Two carriages move the front track rail 80 mm in and out. Heights count from the plane of the screw and shaft axes, depths forward from the rail's tape-side face. A Tr12 screw and a 12 mm guide shaft run 30 mm apart. The bronze nut is 22 × 24 mm, with a set-screw hole 5 and a grease groove 17 mm from its front end. The shaft takes two bushes 12 × 16 × 12 and two 3 mm wipers. Fixed blocks, 120 mm apart, stop the travel; at the widest setting the front one stands 6.7 deep. Midway between the axes each block has a 10 mm slot, open at the top and rounded at the bottom, down to height 11; its screw bush has a 16 mm flange, which stands 2 mm out toward the carriage. The rail's underside is at height 45, with M4 screws 6.7 and 16.7 deep, midway between the axes. There the carriage passes a 10 mm deck slot, heights 30 to 35, and goes under the rear rail, also at 45. The setting must lock by hand. One carriage may take 100 N at 223 deep. 300 a year.

Travel and stops set the length: 120 − 80 = 40 mm. The body is 60 × 40 × 32 mm, milled from 6061 in one piece with its post and anodised.

The post is 8 mm thick, which leaves 1 mm each side in the deck's slot. Its seat lies mostly in front of the body and overlaps it by only 6 mm. Alone it would break: 21.9 N m over 8 × 6² / 6 = 48 mm³ is 457 MPa. So it runs back as a web, 32 mm long on the body, and the stress at its root falls to 23.2 N m / 1,365 mm³ = 17 MPa. The web's top is at 43 mm, 2 mm under the rear rail.

The nut sits between a shoulder and a circlip groove, which take its thrust. A set screw from below stops it turning, and an M6 hole takes a grease nipple. Between the two bushes an M4 thread lets a thumb screw clamp the shaft.

The part in build123d (millimetres):

```python
"""Carriage.

z = 0 is the plane of the screw and shaft axes. The front is -y, and the rail's tape-side face, from which depths count, lies at y = -23.3.
"""

import math
from build123d import *

UP = (0, 0, 1)
DOWN = (0, 0, -1)
FRONT = (0, -1, 0)
BACK = (0, 1, 0)
RIGHT = (1, 0, 0)
CUT = Mode.SUBTRACT
PIPE = 9.73
PITCH = {3: 0.5, 4: 0.7, 5: 0.8, 6: 1, 8: 1.25, 12: 1.75, PIPE: 0.907}
TAP_DRILL = {3: 2.5, 4: 3.3, 5: 4.2, 6: 5, 8: 6.8, 12: 10.2, PIPE: 8.8}
DRILL_POINT, LEAD_IN = 118, 0.5
RUN_OUT = 3  # pitches of core hole under a blind thread
BASE_H = 70
BASE_LOW = 145
BASE_MID = BASE_LOW + BASE_H / 2
RAIL_LOW = 225
LEAD_X = -15
GUIDE_X = 15
CARRIAGE_Y, CARRIAGE_W, CARRIAGE_H = (-30, 10), 60, 32
POST_T, POST_Y, POST_SCREWS = 8, (-45, -24), (-40, -30)  # the front rail's seat
POST_BACK, POST_STEP = 2, 43  # behind it the post runs on as a web, which passes under the rear rail
GUIDE_BUSH_D = 16
LEAD_PASSAGE = 17
LEAD_NUT_D, LEAD_NUT_L, LEAD_NUT_Y = 22, 24, sum(CARRIAGE_Y) / 2
NIPPLE_Y = LEAD_NUT_Y + 5
LEAD_SET_Y = LEAD_NUT_Y - 7
CIRCLIP_Y = LEAD_NUT_Y + LEAD_NUT_L / 2
CIRCLIP_GROOVE = (23, 1.1)


def at(point, way=UP, spin=0):
    """A place whose z points along way; where way is level, its y points up."""
    across = RIGHT if abs(way[2]) > 0.999 else Vector(UP).cross(Vector(way))
    return Location(Plane(point, across, way)) * Rot(0, 0, spin)


def about(size, middle=0):
    return (middle - size / 2, middle + size / 2)


def block(xs, ys, zs, mode=Mode.ADD):
    """A box between the given faces."""
    with Locations((sum(xs) / 2, sum(ys) / 2, sum(zs) / 2)):
        Box(*(abs(b - a) for a, b in (xs, ys, zs)), mode=mode)


def bosses(d, points, way, length, mode=Mode.ADD):
    with Locations(*[at(p, way) for p in points]):
        Cylinder(d / 2, length, align=(Align.CENTER, Align.CENTER, Align.MIN), mode=mode)


def holes(d, points, way, depth):
    """Drilled, reamed or, at a thread's major diameter, tapped holes."""
    bosses(d, points, way, depth, CUT)


def cones(d, end_d, points, way, depth):
    with Locations(*[at(p, way) for p in points]):
        Cone(d / 2, end_d / 2, depth, align=(Align.CENTER, Align.CENTER, Align.MIN), mode=CUT)


def drill_point(d):
    return d / 2 / math.tan(math.radians(DRILL_POINT / 2))


def drilled(d, points, way, depth):
    """Blind holes that end in the drill's point."""
    holes(d, points, way, depth)
    cones(d, 0, [Vector(p) + Vector(way) * depth for p in points], way, drill_point(d))


def tapped(m, points, way, depth):
    """Blind threads, with the core hole running on under them."""
    holes(m, points, way, depth)
    drilled(TAP_DRILL[m], points, way, depth + RUN_OUT * PITCH[m])


def seats(d, points, way, depth):
    """Reamed or bored holes with a lead-in."""
    holes(d, points, way, depth)
    cones(d + 2 * LEAD_IN, d, points, way, LEAD_IN)


top, length = RAIL_LOW - BASE_MID, CARRIAGE_Y[1] - CARRIAGE_Y[0]
with BuildPart() as carriage:
    block(about(CARRIAGE_W), CARRIAGE_Y, about(CARRIAGE_H))
    block(about(POST_T), (POST_Y[0], POST_BACK), (CARRIAGE_H / 2, POST_STEP))
    block(about(POST_T), POST_Y, (CARRIAGE_H / 2, top))
    seats(LEAD_NUT_D, [(LEAD_X, CARRIAGE_Y[1], 0)], FRONT, (length + LEAD_NUT_L) / 2)
    holes(LEAD_PASSAGE, [(LEAD_X, CARRIAGE_Y[1], 0)], FRONT, length)
    holes(CIRCLIP_GROOVE[0], [(LEAD_X, CIRCLIP_Y, 0)], BACK, CIRCLIP_GROOVE[1])
    seats(GUIDE_BUSH_D, [(GUIDE_X, CARRIAGE_Y[1], 0)], FRONT, length)
    holes(4, [(LEAD_X, LEAD_SET_Y, 0)], DOWN, CARRIAGE_H / 2)
    holes(6, [(LEAD_X, NIPPLE_Y, 0)], DOWN, CARRIAGE_H / 2)
    holes(4, [(GUIDE_X, LEAD_NUT_Y, 0)], DOWN, CARRIAGE_H / 2)
    tapped(4, [(0, y, top) for y in POST_SCREWS], DOWN, 13)

result = carriage.part
```
